In a delivery robot's cabin, 415 mm wide inside, this level plate carries a goods bay with 10 kg in it and the drive of a curved door. From the robot's centre, M6 posts hold it 110 mm ahead, 180 mm to each side, and 105 mm behind, 174 mm to each side. M6 uprights stand on it at 34 mm ahead/145 mm and 158 mm behind/100 mm; M5 standoffs for the bay at 150 mm ahead/45 mm and 45 mm behind/70 mm. The door turns about a point 34 mm ahead. A gearmotor under the plate has a 13 mm boss 145.5 mm from that point, 52.5 degrees left of straight ahead, and must mesh with the door's rack. A plastic track, which guides the door, has 4 mm pegs at 174 mm radius, one on the same bearing and one 70 degrees to each side. Cables rise 180 mm behind. Four M4 screws hold the gearmotor, 13 mm farther out than its boss and 35 mm farther in, 15 mm to each side. Four more hold the track, at 158 mm radius, 18 and 80 degrees to each side of the boss's bearing. Two end switches for the door sit at 196 mm radius, 40 and 141 degrees left of straight ahead, each on two M2 screws 9.5 mm apart; they must adjust by 1.2 mm either way, and their leads pass down through the plate. At the front, a 2.4 mm thick tongue of the door's frame hooks down between plate and cabin wall. Each of 2,000 robots a year needs one.

Gear mesh decides this plate. Motor and track both sit on it, so their distance depends on two holes: 13.1 mm for the boss and 4.1 mm for the middle peg. I have both reamed in one jig. The outer pegs get slots of 7 × 4.3 mm along the arc, since a moulded track varies in length.

For the load, take 100 N in the middle of the 360 mm between posts, and only 200 mm of width at work: 100 × 360 / 4 = 9,000 N mm over 533 mm³, or 17 MPa at 4 mm thickness. The standoffs spread the load, so the real figure is lower.

The plate is laser-cut 6061-T6 aluminium. It is light at a height where weight makes a robot tippy, and thick enough to tap M4 for the track's screws. The outline follows the cabin wall with about 3 mm to spare; at the front the tongue hangs in that gap, with 0.3 mm on each side. A 34 mm hole passes the cables in a bush.

The model, in build123d:

```python
"""Shelf. The robot's centre is x = y = 0, -x is ahead and -y is left; the plate's underside is z = 0."""

import math
from build123d import *

SHELL_WALL = 4
CLEAR = {2: 2.4, 3: 3.4, 4: 4.5, 5: 5.5, 6: 6.6}  # ISO 273 clearance holes
PLATE = 4  # aluminium
CABIN_PLAN = (250, 217, 400, 650, 160)
REAR_RADII = (430, 199)  # of the cabin's sides and corners at the top, where its back is rounder
CABIN_Z = 298
PAN_TOP = 322
LEAN = 1.65  # the cabin narrows upward by this angle
TOP_Z = 920
TONGUE_T = 2.4
DECK_Z, CABIN_FLOOR_Z, SHELF_Z, ROOF_Z = 246, 305, 491, 868  # undersides
DECK_TOP, CABIN_FLOOR_TOP, SHELF_TOP, ROOF_TOP = (z + PLATE for z in (DECK_Z, CABIN_FLOOR_Z, SHELF_Z, ROOF_Z))
SHELF_POSTS = [(x, s * y) for x, y in ((-110, 180), (105, 174)) for s in (-1, 1)]
UPRIGHTS = [(x, s * y) for x, y in ((-34, 145), (158, 100)) for s in (-1, 1)]
GROMMET_D = 10
RISER_X, RISER_D = 180, 34  # the cables' hole, behind the goods bay
DOOR_X = -34
DOOR_TRAVEL = 105
TRACK_R = 174
TRACK_EAR_R = 158
TRACK_EARS = (-80, -18, 18, 80)
MODULE = 1.5
PINION_TEETH = 20
RACK_TEETH = 214
PINION_R, PINION_ANGLE = MODULE * (RACK_TEETH - PINION_TEETH) / 2, DOOR_TRAVEL / 2
MOTOR_PILOT = 13.1
TRACK_PEG = 4
TRACK_PILOT = 4.1
TRACK_PEGS = (-70, 0, 70)
GEARBOX_SCREWS = [(x, y) for x in (-35, 13) for y in (-15, 15)]
CAM_ANGLE, CAM_R = 38, 186.8  # works the end switches
SWITCH_HOLES = 9.5
SWITCH_T = 6.4
SWITCH_PRESSED = 8.7
SWITCH_SET = 4.5
LEAD_HOLE = (-24.5, -4)  # in the shelf, beside each switch
LINER_LEGS = [(x, s * y) for x, y in ((-150, 45), (45, 70)) for s in (-1, 1)]
DOOR = Location((DOOR_X, 0, 0), (0, 0, 180))
DOOR_MOTOR = DOOR * Rot(0, 0, PINION_ANGLE) * Pos(PINION_R, 0, SHELF_Z)
DOOR_SWITCHES = [DOOR * Rot(0, 0, CAM_ANGLE) * Pos(CAM_R + SWITCH_PRESSED, 7, SHELF_TOP + SWITCH_T) * Rot(0, 0, -90) * Rot(180, 0, 0),
                 DOOR * Rot(0, 0, CAM_ANGLE + DOOR_TRAVEL) * Pos(CAM_R + SWITCH_PRESSED, -7, SHELF_TOP) * Rot(0, 0, 90)]


def tan(degrees):
    return math.tan(math.radians(degrees))


def polar(radius, degrees):
    return radius * math.cos(math.radians(degrees)), radius * math.sin(math.radians(degrees))


def spot(frame, *point):
    """A point of a frame, in the product."""
    return tuple((frame * Pos(*point)).position)


def holes(d, places):
    """Round holes in the sketch in hand."""
    with Locations(*[p[:2] for p in places]):
        Circle(d / 2, mode=Mode.SUBTRACT)


def plan_arcs(plan):
    """The eight tangent arcs of a rounded square with bulging sides: centre, radius, from and to."""
    half_l, half_w, end_r, side_r, corner_r = plan
    end, side = Vector(half_l - end_r, 0), Vector(0, half_w - side_r)
    span, to_end, to_side = (side - end).length, end_r - corner_r, side_r - corner_r
    swing = math.degrees(math.acos((span**2 + to_end**2 - to_side**2) / (2 * span * to_end)))
    corner = end + (side - end).normalized().rotate(Axis.Z, swing) * to_end
    first, second = ((corner - centre).get_angle(Vector(1, 0)) for centre in (end, side))
    arcs = [(end, end_r, -first, first), (corner, corner_r, first, second), (side, side_r, second, 180 - second), (Vector(-corner.X, corner.Y), corner_r, 180 - second, 180 - first)]
    return arcs + [(-centre, radius, start + 180, stop + 180) for centre, radius, start, stop in arcs]


def arc_wire(arcs, offset):
    return Wire([Edge.make_circle(radius + offset, Plane(centre), start, stop) for centre, radius, start, stop in arcs])


def lean(z):
    return -(z - CABIN_Z) * tan(LEAN)


def cabin_section(z, offset):
    """The cabin's plan at a height."""
    arcs, share = plan_arcs(CABIN_PLAN), (z - PAN_TOP) / (TOP_Z - PAN_TOP)
    side_r, corner_r = (low + (high - low) * share for low, high in zip(CABIN_PLAN[3:], REAR_RADII))
    first, second = arcs[1][2:]
    side = Vector(0, CABIN_PLAN[1] - side_r)
    corner = side + polar(side_r - corner_r, second)
    end = Vector(corner.X - corner.Y / tan(first), 0)
    right = [(corner, corner_r, first, second), (side, side_r, second, 90), (*arcs[2][:2], 90, 180 - second), arcs[3]]
    left = [(Vector(centre.X, -centre.Y), radius, 360 - stop, 360 - start) for centre, radius, start, stop in right[::-1]]
    return arc_wire([(end, corner_r + (corner - end).length, -first, first), *right, arcs[4], *left], lean(z) + offset)


def switch_holes(switches):
    return [spot(place, x, 0, 0) for place in switches for x in (-SWITCH_HOLES / 2, SWITCH_HOLES / 2)]


def track_pilots():
    """In the sketch in hand: a hole for the track's middle peg, and slots along the arc for the outer two."""
    for angle in TRACK_PEGS:
        with Locations(DOOR * Rot(0, 0, PINION_ANGLE + angle) * Pos(TRACK_R, 0)):
            if angle:
                SlotOverall(TRACK_PEG + 3, TRACK_PEG + 0.3, 90, mode=Mode.SUBTRACT)
            else:
                Circle(TRACK_PILOT / 2, mode=Mode.SUBTRACT)


TRACK_SCREWS = [spot(DOOR, *polar(TRACK_EAR_R, PINION_ANGLE + angle))[:2] for angle in TRACK_EARS]

with BuildPart() as shelf:
    with BuildSketch():
        add(Face(cabin_section(SHELF_TOP, -SHELL_WALL - TONGUE_T - 0.6)))
        holes(CLEAR[6], SHELF_POSTS + UPRIGHTS)
        holes(CLEAR[5], LINER_LEGS)
        holes(CLEAR[4], [spot(DOOR_MOTOR, *p) for p in GEARBOX_SCREWS])
        holes(MOTOR_PILOT, [spot(DOOR_MOTOR, 0, 0)])
        track_pilots()
        holes(4, TRACK_SCREWS)
        holes(SWITCH_SET, switch_holes(DOOR_SWITCHES))
        holes(GROMMET_D, [spot(place, *LEAD_HOLE) for place in DOOR_SWITCHES])
        holes(RISER_D, [(RISER_X, 0)])
    extrude(amount=PLATE)

result = shelf.part
```
